Sheets for the stator core of a ten-pole servomotor, stacked 70 mm high. We use some 600,000 a year.

From the core's axis:
- A 49 mm rotor turns inside, at up to 3,800 rpm, so the flux alternates at 317 Hz.
- Twelve coils, one round each tooth, are wound in place. The needle needs 2.2 mm clear between paper lips that reach about 0.35 mm past each tooth's tip.
- The housing's seat is 87.9 mm, and the core is shrunk in with 0.1 mm. A keyway at 30°, on a tooth's middle line, is 5.4 wide and reaches radius 45.3.
- Insulating end caps have four 2.2 mm pegs at radius 40, at 0, 90, 180 and 270°.

When hot, the shrink fit is lost, and the sheets must still pass 15 N m to the housing.

At 317 Hz thick sheet would lose too much to eddy currents, so I take M270-35A, 0.35 mm thick, and stamp it in a progressive die.

The ring is 88 mm outside and 50 in the bore, which leaves 0.5 mm of air to the rotor. Teeth are 7 mm wide. A tooth's flux splits two ways behind it, so the yoke needs at least 3.5 mm; it has 4.2 at the slots' deepest point. The slot mouths are 3 mm wide, and with the paper lips in place about 2.3 mm stays clear for the needle. The corners inside the slots are rounded 0.5.

Torque leaves by a tab at 30°, 5 wide and reaching radius 44.9, with 0.4 mm corners. Peak torque puts 340 N on it, spread over the whole 70 mm stack, so the pressure is only about 10 MPa. Four 2.5 mm holes at radius 40 take the caps' pegs. They lie behind teeth, where the yoke is widest.

The model, in FreeCAD:

```python
"""Stator lamination."""

import FreeCAD as App
import Part
from FreeCAD import Vector
from math import atan2, cos, degrees, hypot, radians, sin

STATOR_D = 88
STATOR_BORE = 50
SHEET = 0.35
TAB_ANGLE = 30
TAB_W = 5
TAB_TO = 44.9
TAB_R = 0.4
SLOTS, TOOTH_W, TOOTH_TIP, SLOT_FLOOR, SLOT_MOUTH, SLOT_R = 12, 7, 26.5, 38.5, 3, 0.5
HALF_SLOT = 180 / SLOTS
PEG_R = 40
PEG_HOLE = 2.5
ORIGIN, Z_AXIS = Vector(0, 0, 0), Vector(0, 0, 1)


def polar(r, angle):
    return r * cos(radians(angle)), r * sin(radians(angle))


def turned(point, angle):
    return polar(hypot(*point), degrees(atan2(point[1], point[0])) + angle)


def pinwheel(point):
    return [turned(point, 90 * k) for k in range(4)]


def upright_edges(shape):
    return [e for e in shape.Edges if e.BoundBox.ZLength > SHEET / 2]


def keyed_round(d, width, reach):
    """A circle with the tab that runs in the housing's keyway."""
    tab = Part.makeBox(reach, width, SHEET, Vector(0, -width / 2, 0))
    tab = tab.makeFillet(TAB_R, [e for e in upright_edges(tab) if e.CenterOfMass.x > reach / 2])
    outline = Part.makeCylinder(d / 2, SHEET).fuse(tab).removeSplitter()
    return outline.rotated(ORIGIN, Z_AXIS, TAB_ANGLE)


TEETH = [360 / SLOTS * k for k in range(SLOTS)]
PEGS = pinwheel((PEG_R, 0))
SLOT_TIP, SLOT_ROOT = (turned((u, -TOOTH_W / 2), HALF_SLOT) for u in (TOOTH_TIP, SLOT_FLOOR))
SLOT_APEX = (SLOT_FLOOR / cos(radians(HALF_SLOT)), 0)
SLOT_THROAT = ((TOOTH_TIP - SLOT_MOUTH / 2 * sin(radians(HALF_SLOT))) / cos(radians(HALF_SLOT)), SLOT_MOUTH / 2)


def both_sides(half):
    return [*half, *[(x, -y) for x, y in half[::-1] if y]]


SLOT = both_sides([(STATOR_BORE / 2 - 1, SLOT_MOUTH / 2), SLOT_THROAT, SLOT_TIP, SLOT_ROOT, SLOT_APEX])


def slots():
    outline = Part.makePolygon([Vector(x, y, 0) for x, y in SLOT + SLOT[:1]])
    slot = Part.Face(outline).extrude(Vector(0, 0, SHEET))
    corners = [
        e for e in upright_edges(slot)
        if e.CenterOfMass.x > STATOR_BORE / 2 and abs(abs(e.CenterOfMass.y) - SLOT_MOUTH / 2) > 0.01
    ]
    slot = slot.makeFillet(SLOT_R, corners)
    return [slot.rotated(ORIGIN, Z_AXIS, tooth + HALF_SLOT) for tooth in TEETH]


# the bore's seam lies in a slot mouth
bore = Part.makeCylinder(STATOR_BORE / 2, SHEET).rotated(ORIGIN, Z_AXIS, HALF_SLOT)
peg_holes = [Part.makeCylinder(PEG_HOLE / 2, SHEET, Vector(x, y, 0)) for x, y in PEGS]

lamination = keyed_round(STATOR_D, TAB_W, TAB_TO).cut(bore)
lamination = lamination.cut(slots() + peg_holes).removeSplitter()

result = lamination
Part.show(result)
```
